One piece forms the front, floor and back of a metal toolbox that carries 20 kg outdoors; 30,000 are needed a year. From mid-length, mid-depth and the ground, end caps lap its outside from x = 243 to 251 mm at both ends and fit a section 164 mm deep, underside at 1 mm, with 5.5 mm bottom corners; the lid's front edge, a 3 mm thick fold flush with the front, lands at height 150 and must be located from behind; a 480 mm hinge with 4.5 mm knuckles has its pin 82.25 mm to the rear at height 150 and one leaf inside the back. The front takes two latch bases, each pulling up with 250 N on 3 mm rivets at height 113.5 (x = ±198.5) and 140 (13.5 mm either side of that), and a padlock eye that passes through from inside at x = -2.3 to 0.8, heights 122.7 to 140.6.

Front, floor and back come from one strip of 1 mm DC01, so no weld runs along the two long bottom edges. At this volume a progressive die pierces, hems and steps the strip, then wipes both walls up. Powder coat protects it outdoors.

The front steps in by 4.4 mm at height 150 and rises 8 mm more. The step is the lid's landing, and the lip stands 1.4 mm behind the lid's fold to locate it. The lip's top is hemmed to 3 mm, which stiffens it and blunts the edge.

The back is cut down to 147.4 mm over 481 mm, just enough to clear the knuckles. Beyond the hinge it keeps its full height.

Rivet holes are 3.3 mm, because the coating narrows them before the 3 mm rivets go in. The eye's slot is 4 by 18.7 mm, leaving almost 0.5 mm on each side.

CAD program (CadQuery, mm):

```python
"""Body wrapper."""

from math import cos, radians, sin, tan
import cadquery as cq

LENGTH = 508
DEPTH = 166
SEAM = 150  # height of the joint between body and lid
T = 1  # the shell's sheet
FOOT_R = 6.5
CAP_R = 3
HEM, HEM_R = 3.7, 0.5  # hems on the front and end edges of body and lid
LIP, STEP = 8, 4.4  # front wall and ends step in behind the lid's hems
HEM_H = HEM_R + T
WALL_Y = DEPTH / 2 - T
WRAP_L = LENGTH - 2 * CAP_R
HINGE_L = 480
HINGE_BAY, HINGE_GAP = HINGE_L + 1, 2.6  # the shell is cut back for the knuckles only, and is shut beyond them
HEAVY = 1.52
COATED_HOLE = 3.3  # for a 3 mm rivet, in sheet that is coated afterwards
LATCH_X = 198.5
LATCH_Z = 142
BASE_HOLES = [(0, -28.5), (-13.5, -2), (13.5, -2)]  # a latch base's three rivets, from (LATCH_X, LATCH_Z)
EYE_Z = 129
EYE_H = 7.5
EYE_R = 6.3
EYE_RAMP = 30  # slope of the padlock eye's top edge, over which the flap of the lid's hasp rides out as the lid shuts
EYE_TOP = EYE_R / cos(radians(EYE_RAMP)) + EYE_H * tan(radians(EYE_RAMP))
EYE_SLOT = (4, EYE_R + EYE_TOP + 0.8)
EYE_SLOT_Z = EYE_Z + (EYE_TOP - EYE_R) / 2
BODY_RUNS = [HEM, (180, HEM_R), LIP - HEM_H - T, (-90, T), STEP - HEM_H - T, (90, HEM_R), SEAM - HEM_H - FOOT_R,
             (90, FOOT_R - 2 * T), DEPTH - 2 * FOOT_R, (90, FOOT_R - 2 * T), SEAM - FOOT_R]
BODY_HOLES = [(s * LATCH_X + x, LATCH_Z + y) for s in (-1, 1) for x, y in BASE_HOLES]
FRONT, REAR = (0, -WALL_Y, 0), (0, WALL_Y, 0)


def bent(t, start, heading, runs):
    """The section of a bent sheet: one face follows the runs, and the metal lies to its left."""
    section = cq.Workplane("YZ").moveTo(*start)
    back = [(-run[0], run[1]) if isinstance(run, tuple) else run for run in reversed(runs)]
    for face in (runs, back):
        for run in face:
            if isinstance(run, tuple):
                turn, radius = run
                if turn > 0:
                    radius += t  # the metal is on the inside of the bend
                chord = 2 * radius * sin(radians(abs(turn) / 2))
                way = radians(heading + turn / 2)
                section = section.tangentArcPoint((chord * cos(way), chord * sin(way)))
                heading += turn
            else:
                section = section.polarLine(run, heading)
        section = section.polarLine(t, heading + 90)  # across the sheet's end
        heading += 180
    return section.close()


body = bent(T, (STEP + 2 * HEM_H - WALL_Y, SEAM + LIP - HEM_H - HEM), 90, BODY_RUNS).extrude(WRAP_L / 2, both=True)

rivet_holes = cq.Workplane("XZ", origin=FRONT).pushPoints(BODY_HOLES).circle(COATED_HOLE / 2).extrude(-T)
eye_slot = (
    cq.Workplane("XZ", origin=FRONT)
    .center(-HEAVY / 2, EYE_SLOT_Z)
    .rect(*EYE_SLOT)
    .extrude(-T)
    .edges("|Y")
    .fillet(T / 2)
)
hinge_bay = (
    cq.Workplane("XZ", origin=REAR)
    .center(0, SEAM)
    .rect(HINGE_BAY, 2 * HINGE_GAP)
    .extrude(T)
    .edges("|Y")
    .fillet(T / 2)
)

result = body.cut(rivet_holes).cut(eye_slot).cut(hinge_bay)
```
